A main terminal of a contactor must clamp a wire of 0.75 to 16 mm² (5.3 mm high with its ferrule) against the rear face of a copper tongue, 6 mm wide and 3 thick, by means of an M5 screw that stands on a 1 mm steel foot on the tongue's front and is turned with 3 N m; this part is the screw's nut and draws the wire up. Measured from the contactor's middle, the screw's axis is at 30.5 mm, the foot's upright back ends at 25.5, and the wire enters from 42.5 through a bay 10.2 mm wide; the screw's full thread starts 1 mm from its tip. A sill, 8.5 mm behind the tongue and ending at 35.8, closes the bay's rear, and no wire may slip in between it and this part. The clamped wire must bear a pull of 100 N, and 1.2 million parts are needed a year.

The part is a cage folded from 1.5 mm DC01 strip, which wastes less than a machined block. Inside it is 6.8 x 9.8 mm. Tongue and foot take 4 mm of that, so it opens to 5.8 mm, which leaves the thickest wire 0.5 mm of play.

The strip's ends lap over each other and are tapped together, which gives 3 mm of thread and locks the fold. Both laps lie wholly on full thread up to an opening of 4.8 mm (9.8 - 4 - 1). With a 5.3 mm wire in place, the inner lap starts 0.5 mm from the screw's tip (9.8 - 4 - 5.3), so 1 mm of its 1.5 mm lies on full thread, and all of the outer lap.

At 3 N m the screw pulls about 4.1 kN (3 / (0.146 x 0.005)). The box is therefore case-hardened to 50 HRC, then plated and baked against hydrogen embrittlement. Each lap takes half the pull. On the thickest wire, the inner lap's 1 mm loads the screw's thread with about 210 N/mm² in shear (2050 / (3.14 x 4.1 x 0.75 x 1)); a screw of class 8.8 bears about 480 (0.6 x 800).

A guard, 9.8 mm wide, hangs 7.9 mm behind the floor's clamping face. Shut, the box leaves a gap of 0.6 mm over the sill (8.5 - 7.9), too low for a 0.75 mm² wire, which is 1 mm thick; once the box is open by more than 0.6 mm, the guard overlaps the sill. A guard of 7 mm would leave 1.5 mm when shut (8.5 - 7), and such a wire could slip in behind and stay loose. The guard's lower corners are rounded to only 0.5 mm, so that they leave no way in either.

The guard is also why the box opens no further. The bay's rear wall is 14 mm behind the tongue, and the guard of the open box clears it by 0.3 mm (14 - 5.8 - 7.9). A box that opened to 6.6 mm would have room for a guard of only 7.4 mm (14 - 6.6), and the gap when shut would be 1.1 mm (8.5 - 7.4).

The cage's lower corners are rounded to 2.3 mm. A guard that began only below its bend, 2.3 mm behind the clamping face, would let a 1 mm wire in under these corners at any opening. So the guard rises on either side of its neck, to 1 mm behind that face. Even with the box pushed to one side of the bay, a 1 mm wire must lie with its middle at least 0.9 mm behind the face to pass under the cage's corner, and the guard holds it at about 0.5 mm. The slots that part the guard from neck and floor are about 0.8 mm wide in the flat strip, half its thickness, and need a guided punch.

The 100 N pull is still to be tested.

The model, in CadQuery:

```python
"""Terminal box. A cage folded from strip, tapped through its two lapped ends. 3 N m on the screw loads it with 4.1 kN; as hardened it bears 6.5.
Both ends lie wholly on the thread up to an opening of 4.8; on a ferruled 16 mm2 wire, 5.3 high, 2.5 of their 3 mm do.
The guard on its floor leaves 0.6 over the bay's sill when the box is shut, and overlaps it when open, so that no wire goes in behind it.
The box opens to 5.8, and the guard then clears the bay's rear wall by 0.3."""

import cadquery as cq

MAIN_Y = 30.5
BOX_W, BOX_Y, GUARD_W, GUARD_L, GUARD_NECK = 9.8, (26.3, 35.5), 9.8, 7.9, 4.4
GUARD_TOP, GUARD_SLOT = -1, 0.8  # the guard rises beside its neck, a slot away from it
BOX_T, BOX_R, BOX_LAP, BOX_INSIDE = 1.5, 0.8, 0.15, 9.8
BOX_TOP = BOX_INSIDE + 2 * BOX_T + BOX_LAP
MAIN_SCREW = dict(d=5, pitch=0.8, length=16, blank=4.5, neck=0.8, neck_d=4.4, dog=1, head=8, height=3.5, cross=5, deep=2.4, slot=1.2)

BOX_SIDE, GUARD_Y = (BOX_W - BOX_T) / 2, BOX_Y[1] + BOX_R + BOX_T / 2
OUTER, INNER = BOX_W / 2, BOX_W / 2 - BOX_T
LAP_END = BOX_SIDE - (BOX_T + BOX_R) / 2
BOX_OUTLINE = [
    (-BOX_SIDE, BOX_TOP), (OUTER, BOX_TOP), (OUTER, -BOX_T), (-OUTER, -BOX_T),
    (-OUTER, BOX_INSIDE + BOX_T), (LAP_END, BOX_INSIDE + BOX_T), (LAP_END, BOX_INSIDE), (-INNER, BOX_INSIDE),
    (-INNER, 0), (INNER, 0), (INNER, BOX_TOP - BOX_T), (-BOX_SIDE, BOX_TOP - BOX_T),
]

# The cage: inner bends, then outer bends
cage = (
    cq.Workplane("XZ", origin=(0, BOX_Y[1], 0))
    .polyline(BOX_OUTLINE).close()
    .extrude(BOX_Y[1] - BOX_Y[0])
    .edges("|Y").filter(lambda e: abs(abs(e.Center().x) - INNER) < 0.01).fillet(BOX_R)
    .edges("|Y").edges("<X or >X").fillet(BOX_R + BOX_T)
)

# The guard's neck, bent down from the floor
GUARD_BACK, GUARD_FRONT = GUARD_Y - BOX_T / 2, GUARD_Y + BOX_T / 2
neck = (
    cq.Workplane("YZ")
    .polyline([(MAIN_Y, 0), (GUARD_FRONT, 0), (GUARD_FRONT, -GUARD_L),
               (GUARD_BACK, -GUARD_L), (GUARD_BACK, -BOX_T), (MAIN_Y, -BOX_T)]).close()
    .extrude(GUARD_NECK / 2, both=True)
    .edges("|X").edges(cq.selectors.NearestToPointSelector((0, GUARD_BACK, -BOX_T))).fillet(BOX_R)
    .edges("|X").edges(">Y and >Z").fillet(BOX_R + BOX_T)
)

# The guard, slotted round the neck's bend; its upper corners close the way in under the cage's rounded ones
BEND_END = -BOX_T - BOX_R
neck_slot = (
    cq.Workplane("XY", origin=(0, GUARD_Y, BEND_END))
    .rect(GUARD_NECK + 2 * GUARD_SLOT, 2 * BOX_T)
    .extrude(-BEND_END)
)
guard = (
    cq.Workplane("XZ", origin=(0, GUARD_FRONT, 0))
    .center(0, (GUARD_TOP - GUARD_L) / 2)
    .rect(GUARD_W, GUARD_TOP + GUARD_L)
    .extrude(BOX_T)
    .edges("|Y").edges("<Z").fillet(0.5)
    .edges("|Y").edges(">Z").fillet(0.3)
    .cut(neck_slot)
)

# The hole for the screw, through both laps
screw_hole = (
    cq.Workplane("XY", origin=(0, MAIN_Y, BOX_INSIDE - BOX_R))
    .circle(MAIN_SCREW["d"] / 2)
    .extrude(BOX_TOP - BOX_INSIDE + BOX_R)
)

result = cage.union(neck).union(guard).cut(screw_hole)
```
